An air shower tunnel is built in sections, and each needs a floor that people walk on. 400 a year.

Datum: centre of the walking surface, x across, y along the tunnel.
- The surface lies 30 mm above the ground. Its outer edges are to be closed down to the ground.
- The next section's floor butts against it at y = ±425. The outer walls of the side cabinets stand at x = ±620.
- Three cross supports, 50 wide, are welded underneath at y = 0 and ±210, their height made to suit.
- The cabinets are held by M6 bolts from above at (±450, 0) and (±570, ±250). Nobody can reach underneath. The middle support has 11 mm holes at the bolts.
- M10 ground anchors pass at (±510, ±210).
- Load: 1200 N on one heel, anywhere.
- Wiped daily with 70% isopropanol.

The heel load sets the thickness. The widest free stretch is the 190 mm from an outer support to the folded end. Reckoned as hinged at both, which is on the safe side, and under a heel 60 mm across, its bending stress is roughly 1.34 x 1200 / t². At 3 mm that is 179 MPa, under the yield of stainless 304, which is about 205; at 2 mm it is 402, far above it. So it is 3 mm, in 304 because of the daily wiping.

All four edges fold down 30 mm, which closes the sides to the ground and stiffens the rim. The two edges along the tunnel run the full 850 mm, and the others stop 0.4 mm short of them, so the corners are nearly shut without a patch, but only below the folds. At the top each corner keeps a bend relief, 6 mm square and 9 mm high, which by itself would leave the edge open there. So the fitters fill it from outside with polyurethane sealant when the sections are set up: 6 x 6 x 9 mm, or about 0.3 ml a corner. At the tunnel's two ends, where no next section covers it, they also draw the sealant down the 0.4 mm slit below.

The bolts need threads that nobody has to hold from below. Six M6 collars are formed downward out of the plate, 2.4 mm high, which gives 5.4 mm of thread, about a nut's height. At 9 mm across, the two over the middle support pass its 11 mm holes. The anchors get four plain 11 mm holes. A turret press punches the holes and forms the collars in one setting, and a press brake folds the edges.

The model, in build123d:

```python
"""Floor plate, drawn upside down: the walking surface is z = 0, and z points down to the ground. A heel with 1200 N stresses it to 180 MPa at most. It is slung by the anchors' holes."""

import math
from build123d import *

WIDTH = 1240
MODULE = 850
BASE = 30
DEPTH = 220  # of a side cabinet
SPAN = WIDTH - 2 * DEPTH  # between the cabinets; the panels leave a passage of 790
SHEET, PLATE, HEAVY = 1.2, 2, 3
COLLAR = {SHEET: (4, 1.2), PLATE: (4, 1.6), HEAVY: (6, 2.4)}  # thread and height of each gauge's tapped collar; all match a nut but the thinnest, which holds only covers
MITRE_GAP = 0.4  # between the lips of a pan, and at its lapped corners
CHANNEL_PITCH = 210
FLOOR_BOLTS = [(50, 0), (170, -250), (170, 250)]
ANCHOR_D, ANCHORS = 11, [(DEPTH / 2, s * CHANNEL_PITCH) for s in (-1, 1)]  # for M10 anchors
X, Y, Z = Vector(1, 0, 0), Vector(0, 1, 0), Vector(0, 0, 1)
STANDING = (Align.CENTER, Align.CENTER, Align.MIN)


def facing(point, way=Z, across=None):
    """A place at point, with its z along way and its x along across."""
    return Plane(Vector(point), x_dir=across or (Y if abs(way.X) > 0.5 else X), z_dir=way).location


def grid(pitch, count=(2, 2), at=(0, 0)):
    return [(at[0] + (i - (count[0] - 1) / 2) * pitch[0], at[1] + (j - (count[1] - 1) / 2) * pitch[1]) for i in range(count[0]) for j in range(count[1])]


def holes(spots, d, depth, way=Z):
    with Locations(*[facing(spot, way) for spot in spots]):
        Cylinder(d / 2, depth, align=STANDING, mode=Mode.SUBTRACT)


def bosses(spots, d, length, way=Z):
    with Locations(*[facing(spot, way) for spot in spots]):
        Cylinder(d / 2, length, align=STANDING)


def collars(spots, t, way=Z, size=None):
    """Tapped collars, drawn through the sheet from the face on which the spots lie."""
    thread, height = size or COLLAR[t]
    bosses(spots, thread + t, t + height, way)
    holes(spots, thread, t + height, way)


def block(xs, ys, zs, mode=Mode.ADD):
    """A box from three ranges; a single number is a width about the middle."""
    ranges = [sorted(r) if isinstance(r, tuple) else (-r / 2, r / 2) for r in (xs, ys, zs)]
    with Locations(tuple(low for low, high in ranges)):
        Box(*(high - low for low, high in ranges), align=Align.MIN, mode=mode)


def strip(points, t=SHEET):
    """The section of formed sheet. One face runs through the points, with the metal on its left; a corner (u, v) has an inside radius of t, and (u, v, r) of r."""
    spots = [Vector(p[:2]) for p in points]
    ways = [(b - a).normalized() for a, b in zip(spots, spots[1:])]
    with BuildSketch() as section:
        with BuildLine():
            for side in (0, t):
                at = spots[0] + Z.cross(ways[0]) * side
                for point, spot, before, after in zip(points[1:], spots[1:], ways, ways[1:]):
                    turn = math.atan2(before.cross(after).Z, before.dot(after))
                    inside = point[2] if len(point) > 2 else t
                    radius = inside + t if turn > 0 else -inside
                    centre = spot - before * (radius * math.tan(turn / 2)) + Z.cross(before) * radius
                    arc = [centre - Z.cross(way.normalized()) * (radius - side) for way in (before, before + after, after)]
                    if (arc[0] - at).length > 1e-6:
                        Line(at, arc[0])
                    ThreePointArc(*arc)
                    at = arc[2]
                Line(at, spots[-1] + Z.cross(ways[-1]) * side)
            for end in (0, -1):
                Line(spots[end], spots[end] + Z.cross(ways[end]) * t)
        make_face()
    return section.sketch


def channel(width, depth, length, t=SHEET, lip=0, radius=None):
    """A folded channel along y: its web lies on z = 0 and its legs point up."""
    edge = [(width / 2, 0), (width / 2, depth)] + ([(width / 2 - lip, depth)] if lip else [])
    path = [(side * u, v, radius or t) for side in (-1, 1) for u, v in edge[::side]]
    with BuildPart() as part:
        extrude(Plane.XZ * strip(path, t), length / 2, both=True)
    return part.part


def pan(width, length, depth, t=SHEET, lips=(0, 0), radius=None, laps=(0, 0)):
    """A sheet on z = 0, folded up on all four sides. Lips turn inward from its sides and its ends, and are mitred where they meet.

    laps: how far its sides and its ends run on past their folds, above a relief, to shut the corners.
    """
    corner = t + (radius or t)
    with BuildPart() as part:
        add(channel(width, depth, length - 2 * corner, t, lips[0], radius))
        add(channel(length, depth, width - 2 * corner, t, lips[1], radius), rotation=(0, 0, 90))
        for side in (-1, 1):
            xs, ys = ((side * (size / 2 - t), side * size / 2) for size in (width, length))
            if laps[0]:
                block(xs, length - 2 * (corner - laps[0]), (corner + t, depth))
            if laps[1]:
                block(width - 2 * (corner - laps[1]), ys, (corner + t, depth))
        if all(lips):
            with BuildSketch(Plane.XY.offset(depth - t)):
                for x, y in grid((width, length)):
                    with Locations((x, y)):
                        Rectangle(4 * max(lips), MITRE_GAP, rotation=math.copysign(45, x * y))
                Rectangle(width - 2 * corner, length - 2 * corner, mode=Mode.INTERSECT)
            extrude(amount=t, mode=Mode.SUBTRACT)
    return part.part


def both_sides(spots):
    """Spots of a cabinet's plan, under the left and the right cabinet of a module."""
    return [(s * (SPAN / 2 + x), y) for s in (-1, 1) for x, y in spots]


with BuildPart() as part:
    # The corner reliefs are filled with sealant when the sections are set up, but drawn as cut
    add(pan(WIDTH, MODULE, BASE, HEAVY, laps=(2 * HEAVY, HEAVY - MITRE_GAP)))
    collars(both_sides(FLOOR_BOLTS), HEAVY)
    holes(both_sides(ANCHORS), ANCHOR_D, HEAVY)

result = part.part
```
